A servo motor's shaft, 10,000 a year, carries rotor, bearings and encoder at 5000 rpm. Forward of the mounting face, a hub needs 16 k6 out to 40 mm, a 5 x 5 x 25 key and an M5 end thread; behind it sit a 17 x 14 mm bearing (7 to 21 mm), a 2.5 mm balance ring of 21 mm bore (32.8 to 35.3), a 25.4 mm sheet pack of 20 mm bore behind it, a second ring of 18 mm bore (61.3 to 63.8), a 12 x 10 mm bearing (78 to 88) with a 1 mm snap ring behind it, and an encoder of 8 mm bore that stops at 95 mm and is held by an M4 screw. Loads are 610 N radially at 20 mm in front, 353 N pushed rearward and 3.61 N m; the front bearing's centre is 14 mm behind the face and the rear one's 83 mm.

Bending is greatest at the front bearing: 610 × 34 = 20.7 N m, or 43 MPa at 17 mm. Plain C45 bar is enough, turned from both ends and ground on the bearing seats, the encoder's stub and the drive end.

A 23 mm collar divides the shaft. The front bearing comes on from the front; everything else inside the motor comes from the rear over falling diameters of 21, 20, 18, 12 and 8 mm, so each piece passes the seats behind its own. Both balance rings stop on shoulders, which keeps 26 mm between them whatever the pack's exact length. The pack's seat is turned to 20.02 mm and knurled to carry the torque.

Nothing in front of the front bearing holds a rearward push, so its seat is 0.011 mm over size and grips by the fit alone. Grooves 0.2 mm deep let the grinding wheel run out. A 25 mm disc cutter makes the keyway: 26 mm at full depth, open at the end.

The part in CadQuery (millimetres):

```python
"""Shaft."""

import math
import cadquery as cq

LEAD_IN = 0.5
FRONT_BEARING = (17, 47, 14)  # 6303-2RS; the optional 17 x 47 x 7 shaft seal runs on the same seat, in front of it
FRONT_BEARING_AT = -7
REAR_BEARING = (12, 32, 10)
REAR_BEARING_AT = -78
SHAFT_D, SHAFT_END, SHOULDER_AT = 16, 40, 3.3
KEYWAY_WIDE = 5
KEYWAY_DEEP = 3
KEYWAY_L = 26
KEYWAY_CUTTER = 25
END_THREAD, END_THREAD_L, END_DRILLED = 5, 12.5, 17
FRONT_TIGHT, REAR_TIGHT = 0.011, 0.005  # the bearing seats: m5 in front, where the fit alone holds a push on the shaft, and k5 behind
CORE_TIGHT, RING_TIGHT = 0.02, 0.05  # the core's seat before it is knurled, and the balance rings' plain seats
COLLAR_D, FRONT_RING_BORE, CORE_BORE, REAR_RING_BORE, NECK_D = 23, 21, 20, 18, 17  # each piece passes the seats behind its own
STUB_D, STUB_PLAY, STUB_AT, STUB_L, STUB_THREAD, STUB_DRILLED = 8, 0.01, -95, 10, 10, 13  # the encoder's seat, 8 g6
SHAFT_CLIP = dict(t=1, lug=3.3, b=1.8, hole=1.7, wide=3.4, groove=11.5, slot=1.1, gap=3.3)  # DIN 471, 12 x 1
STACK = 25.4
STACK_AT = -48
CORE_ROOM = 26
RING_T = 2.5
STACK_FRONT = STACK_AT + STACK / 2


def revolved(corners):
    """Half a section (radius, z), revolved about Z."""
    return cq.Workplane("XZ").polyline(corners).close().revolve(360, (0, 0, 0), (0, 1, 0))


def drilled(diameter, depth, thread, thread_depth, mouth):
    """A blind hole down from z = 0, with the drill's point, its thread at the major diameter, and a countersunk mouth."""
    r = diameter / 2
    return revolved([(0, 0), (mouth / 2, 0), (thread / 2, -1.75 * (mouth - thread) / 2), (thread / 2, -thread_depth), (r, -thread_depth),
                     (r, -depth), (0, -depth - r / math.tan(math.radians(70)))])


FRONT_SEAT_END = FRONT_BEARING_AT - FRONT_BEARING[2]
COLLAR_END = STACK_FRONT + RING_T
CORE_SEAT_END = STACK_FRONT - CORE_ROOM
RING_SEAT_END = CORE_SEAT_END - RING_T - 1
SHAFT_CLIP_AT = REAR_BEARING_AT - REAR_BEARING[2]
STUB_END = STUB_AT - STUB_L
FRONT_SEAT_D, REAR_SEAT_D, CORE_SEAT_D, STUB_SEAT_D = FRONT_BEARING[0] + FRONT_TIGHT, REAR_BEARING[0] + REAR_TIGHT, CORE_BORE + CORE_TIGHT, STUB_D - STUB_PLAY
FRONT_RING_SEAT_D, REAR_RING_SEAT_D = FRONT_RING_BORE + RING_TIGHT, REAR_RING_BORE + RING_TIGHT
RELIEF_WIDE, RELIEF_DEEP = 2, 0.2  # where the grinding wheel runs out


def shaft_front(stock=0):
    """(radius, z) from the shaft's end to the collar; stock is left on the seats for grinding."""
    end, seat, collar = SHAFT_D / 2 + stock, FRONT_SEAT_D / 2 + stock, COLLAR_D / 2
    return [(SHAFT_D / 2 - 0.8, SHAFT_END), (end, SHAFT_END - 0.8 - stock), (end, SHOULDER_AT - 1.6 * stock), (seat, SHOULDER_AT - 0.8 - 1.6 * stock),
            (seat, FRONT_SEAT_END), (collar - LEAD_IN, FRONT_SEAT_END), (collar, FRONT_SEAT_END - LEAD_IN)]


def shaft_rear(stock=0):
    """(radius, z) from the encoder's end to the collar."""
    stub, seat, neck, core = STUB_SEAT_D / 2 + stock, REAR_SEAT_D / 2 + stock, NECK_D / 2, CORE_SEAT_D / 2
    rear, front = REAR_RING_SEAT_D / 2, FRONT_RING_SEAT_D / 2
    return [(STUB_SEAT_D / 2 - LEAD_IN, STUB_END), (stub, STUB_END + LEAD_IN + stock), (stub, STUB_AT), (REAR_SEAT_D / 2 - 0.4, STUB_AT), (seat, STUB_AT + 0.8 + 2 * stock),
            (seat, REAR_BEARING_AT), (neck - LEAD_IN, REAR_BEARING_AT), (neck, REAR_BEARING_AT + LEAD_IN), (neck, RING_SEAT_END),
            (rear, RING_SEAT_END + 1), (rear, CORE_SEAT_END), (core - 0.1, CORE_SEAT_END), (core, CORE_SEAT_END + LEAD_IN), (core, STACK_FRONT),
            (front, STACK_FRONT + LEAD_IN), (front, COLLAR_END), (COLLAR_D / 2, COLLAR_END)]


SHAFT_GROOVES = [(SHAFT_D - 2 * RELIEF_DEEP, SHOULDER_AT, RELIEF_WIDE), (FRONT_BEARING[0] - 2 * RELIEF_DEEP, FRONT_SEAT_END, RELIEF_WIDE),
                 (REAR_BEARING[0] - 2 * RELIEF_DEEP, REAR_BEARING_AT - RELIEF_WIDE, RELIEF_WIDE), (STUB_D - 2 * RELIEF_DEEP, STUB_AT - RELIEF_WIDE, RELIEF_WIDE),
                 (SHAFT_CLIP["groove"], SHAFT_CLIP_AT - SHAFT_CLIP["slot"], SHAFT_CLIP["slot"])]  # diameter, lower z, width

floor, run_out = SHAFT_D / 2 - KEYWAY_DEEP, SHAFT_END - KEYWAY_L
shaft = revolved([(0, SHAFT_END), *shaft_front(), *shaft_rear()[::-1], (0, STUB_END)])  # the rotor's seat is knurled and drawn smooth
for diameter, z, wide in SHAFT_GROOVES:
    shaft = shaft.cut(revolved([(diameter / 2, z), (COLLAR_D, z), (COLLAR_D, z + wide), (diameter / 2, z + wide)]))

keyway = (
    cq.Workplane("XZ")
    .center(floor + KEYWAY_CUTTER / 2, run_out + KEYWAY_L)
    .slot2D(2 * KEYWAY_L + KEYWAY_CUTTER, KEYWAY_CUTTER, 90)
    .extrude(KEYWAY_WIDE / 2, both=True)
)
end_hole = drilled(4.2, END_DRILLED, END_THREAD, END_THREAD_L, 6).translate((0, 0, SHAFT_END))
stub_hole = drilled(3.3, STUB_DRILLED, 4, STUB_THREAD, 4.8).rotate((0, 0, 0), (1, 0, 0), 180).translate((0, 0, STUB_END))

result = shaft.cut(keyway).cut(end_hole).cut(stub_hole)
```
